A quadcopter's battery keeps creeping on its smooth plate unless something grips it. Design that something.

The battery weighs 11.4 g, is 45 mm long and 20 mm wide, and has long edges rounded to 3.2 mm. It reaches from x = -26.9 to 18.1 on the plate's centreline, measured from the craft's centre toward the tail. A rubber band across it at x = 2.6 presses it down with 10 N in all. At every change the user slides it in from the nose under that band.

The plate has a window that ends at x = -10 and must stay open, slots for aerials from y = ±9.65 outward, and its tail edge at x = 20. Landings reach 240 m/s² in any direction.

In the worst landing the battery pushes with 0.0114 x 240 = 2.7 N. Under 10 N from the band, a friction coefficient of about 0.3 holds it, even if the push also lifts it a little. I expect foam to give that, and a test will show it. So a piece of self-adhesive foam sheet is enough, die-cut.

It is 26 x 17 mm and runs from x = -8.5 to 17.5. That leaves the window open by 1.5 mm, stays 1.15 mm inside the aerial slots, and puts both the band and the battery's middle over the pad.

I keep it at 0.5 mm. A thick pad would stand in the way of the battery's front edge each time it is slid in, and would lift the battery toward the blades. The corners are rounded to 1 mm.

CAD program (CadQuery, mm):

```python
"""Battery pad. The origin is the middle of its lower face, which lies on the plate at the craft's x = 4.5, y = 0."""

import cadquery as cq

PAD_T = 0.5
PAD_SIZE = (26, 17)
BOARD_R = 1

result = cq.Workplane("XY").box(*PAD_SIZE, PAD_T, centered=(True, True, False)).edges("|Z").fillet(BOARD_R)
```
